The bell is the top of a brushless drone motor's rotor. It carries the magnet ring round the coils and turns the propeller. Build rate: 2,400 a year.

Heights are from the motor's mounting face, in mm.
- A steel ring, 29 outside and 27 bore, is glued on, with its top at height 14.8.
- Fourteen magnets, 4.4 wide and 1.7 thick, are glued inside that ring with their tops at height 13.8. They must end up evenly spaced without a jig.
- The stator inside is 23 across. Its coils reach height 15 and run hot.
- The shaft has a 5.225 seat above a 7 mm collar whose top is at height 15.8.
- The propeller is clamped on top at height 19.5.

Peak torque is 0.2 N m and speed under load 30,000 rpm. Each rotor is balanced afterwards.

Balance comes first at 30,000 rpm, so hub bore, ring spigot and crown are turned in one chucking and run true to each other. Aluminium 7075 keeps the spinning mass low.

The 26.96 mm spigot leaves 0.04 mm for glue in the ring. Its end is milled into a comb of fourteen slots, 4.5 mm wide and 1.2 mm deep. Each slot takes the top of one magnet with 0.1 mm of play, so the bell itself spaces the magnets and sets their height.

The inner face is at 15.8 mm, 0.8 mm above the coils. Six windows over the coils let hot air out. The spokes between them are about 2.7 mm wide at their narrowest, and peak torque puts only some 3 N on each.

The hub is 3.7 mm thick and bored 5.2 mm for a press fit on the shaft. The propeller lies on a raised 12 mm face. The bell is tumbled and anodised.

The part in build123d (millimetres):

```python
"""Motor bell. Its spigot ends in a comb, whose fourteen slots space the magnets and stop them."""

from build123d import *

GLUE_GAP = 0.04
MAGNETS = 14
MAGNET_W = 4.4
MAGNET_H = 7
COMB_H, COMB_PLAY = 1.2, 0.1  # the bell's teeth between the magnets
BELL_D = 29
RING_T = 1
RING_Z = 6.5
RING_H = 8.3
SPIGOT_H = 1
BELL_RIM, BELL_INSIDE, BELL_INSIDE_D, SEAT_Z, SEAT_D, SEAT_RISE = 16.2, 15.8, 24.6, 19.5, 12, 0.7
BELL_SHOULDER = (12.8, 17.8)  # radius and height where the rim's bevel meets the crown
BELL_WINDOWS, BELL_WINDOW = 6, [(6.6, -2, 1.4), (10.8, -4.8, 1.4), (12, 0, 6), (10.8, 4.8, 1.4), (6.6, 2, 1.4)]
HUB_BORE = 5.2
LEAD_IN = 0.3
Z_MAGNET = RING_Z + RING_H - SPIGOT_H - MAGNET_H
Z_COMB = Z_MAGNET + MAGNET_H - COMB_H
RING_BORE = BELL_D - 2 * RING_T
UP = (Align.CENTER, Align.CENTER, Align.MIN)


def outline(corners):
    """The face inside corners (x, y, radius)."""
    with BuildSketch() as shape:
        with BuildLine():
            FilletPolyline(*[c[:2] for c in corners], radius=[c[2] for c in corners], close=True)
        make_face()
    face = shape.face()
    return face if face.normal_at().Z > 0 else -face


def section(points):
    """Half the section of a round piece, from points (radius, z)."""
    with BuildSketch(Plane.XZ) as shape:
        with BuildLine():
            Polyline(*points, close=True)
        make_face()
    return shape.sketch


def bell_profile():
    joint, spigot, c = RING_Z + RING_H, (RING_BORE - GLUE_GAP) / 2, LEAD_IN
    return [(HUB_BORE / 2 + c, BELL_INSIDE), (BELL_INSIDE_D / 2, BELL_INSIDE), (BELL_INSIDE_D / 2, Z_COMB), (spigot - c, Z_COMB),
            (spigot, Z_COMB + c), (spigot, joint), (BELL_D / 2, joint), (BELL_D / 2, BELL_RIM), BELL_SHOULDER, (SEAT_D / 2, SEAT_Z - SEAT_RISE),
            (SEAT_D / 2, SEAT_Z), (HUB_BORE / 2, SEAT_Z), (HUB_BORE / 2, BELL_INSIDE + c)]


with BuildPart() as bell:
    revolve(section(bell_profile()), Axis.Z)
    window = outline(BELL_WINDOW)
    with BuildSketch():
        with PolarLocations(0, BELL_WINDOWS):
            add(window)
    extrude(amount=SEAT_Z, mode=Mode.SUBTRACT)
    with Locations((0, 0, Z_COMB)):
        with PolarLocations(RING_BORE / 2, MAGNETS):
            Box(MAGNET_W, MAGNET_W + COMB_PLAY, COMB_H, align=UP, mode=Mode.SUBTRACT)

result = bell.part
```
